On a model race car, the steered front plate must be fixed square to a Ø4 pivot shaft, which also turns an angle sensor. The shaft runs in two bearings whose inner rings, 5.7 mm outside, face each other 11.8 mm apart; measured up from the lower ring, the plate and a gear sector on it fill 0.4 to 5.4 mm, both with a Ø6.5 hole, and three M2.5 screws on a 6.5 mm radius, one of them pointing to the rear, come up through them to 10.4, while the shaft has a flat, 1.5 mm from its axis, facing forward from 6.4 to 9.9. A landing on one wheel tilts the plate with up to 1.5 N·m, and a single hub is made each year.

Squareness comes from turning bore, spigot and flange face together, in 6061-T6.

The Ø6.47 spigot goes down through sector and plate and centres both. The Ø18 flange, 5.5 mm thick, bears on the sector. If the screws alone held the tilt, one would pull with about 1,500 / 14.6 = 100 N over the flange's edge, 30 MPa on an M2.5 thread's stress area of 3.39 mm². Its thread is 5 mm long in the hub.

The hub also spaces the bearings. Its overall length of 11.75 mm leaves 0.05 mm of end play, and both ends are Ø5.4, so that they touch only the inner rings.

An M3 set screw enters from the front at half the flange's height, midway between two of the three screws, and presses on the shaft's flat. The angle sensor then follows the plate.

The part in FreeCAD (millimetres):

```python
"""Pivot hub. The origin lies on its axis, in the flange's lower face, 5.4 above the lower ring; z is up and x runs to the rear."""

from math import cos, radians, sin

import FreeCAD as App
import Part
from FreeCAD import Vector

FRAME_T = 2
LEAD_IN = 0.3
LARGE_BEARING = (4, 8, 3)  # MF84ZZ
FLANGE_T = 0.6
END_PLAY = 0.05
SLIP = 0.03  # play on the diameter: added to the bore, taken off the spigot
CHASSIS_Z = 9  # the chassis's underside, over the floor
DECK_Z = CHASSIS_Z + FRAME_T
CARRIER_Z = DECK_Z + 1
CARRIER_TOP = CARRIER_Z + FRAME_T
NECK_Z = 24
SECTOR_T = 3
PIVOT_D = LARGE_BEARING[0]
HUB_Z = CARRIER_TOP + SECTOR_T
HUB_D, HUB_H, HUB_SPIGOT_D, HUB_NOSE_D, HUB_SCREW_R = 18, 5.5, 6.5, 5.4, 6.5
HUB_SCREWS = [(HUB_SCREW_R * cos(radians(a)), HUB_SCREW_R * sin(radians(a))) for a in (0, 120, 240)]


def turned(profile):
    """Half the section of a round piece in the XZ plane, from its corners: diameter, z."""
    points = [Vector(d / 2, 0, z) for d, z in profile]
    return Part.Face(Part.makePolygon(points + points[:1]))


HUB_FOOT, HUB_HEAD = DECK_Z + FLANGE_T - HUB_Z, NECK_Z - FLANGE_T - END_PLAY - HUB_Z  # it fills the room between the two inner rings
HUB_PROFILE = [(PIVOT_D + SLIP, HUB_FOOT), (HUB_NOSE_D, HUB_FOOT), (HUB_SPIGOT_D - SLIP, HUB_FOOT + 0.55), (HUB_SPIGOT_D - SLIP, 0), (HUB_D, 0),
               (HUB_D, HUB_H - LEAD_IN), (HUB_D - 2 * LEAD_IN, HUB_H), (HUB_NOSE_D, HUB_H), (HUB_NOSE_D, HUB_HEAD), (PIVOT_D + SLIP, HUB_HEAD)]

part = turned(HUB_PROFILE).revolve(Vector(0, 0, 0), Vector(0, 0, 1), 360)
for x, y in HUB_SCREWS:
    part = part.cut(Part.makeCylinder(2.5 / 2, HUB_H + 2, Vector(x, y, -1)))  # M2.5
# M3 set screw, from the front
part = part.cut(Part.makeCylinder(3 / 2, HUB_D, Vector(0, 0, HUB_H / 2), Vector(-1, 0, 0)))

result = part
Part.show(result)
```
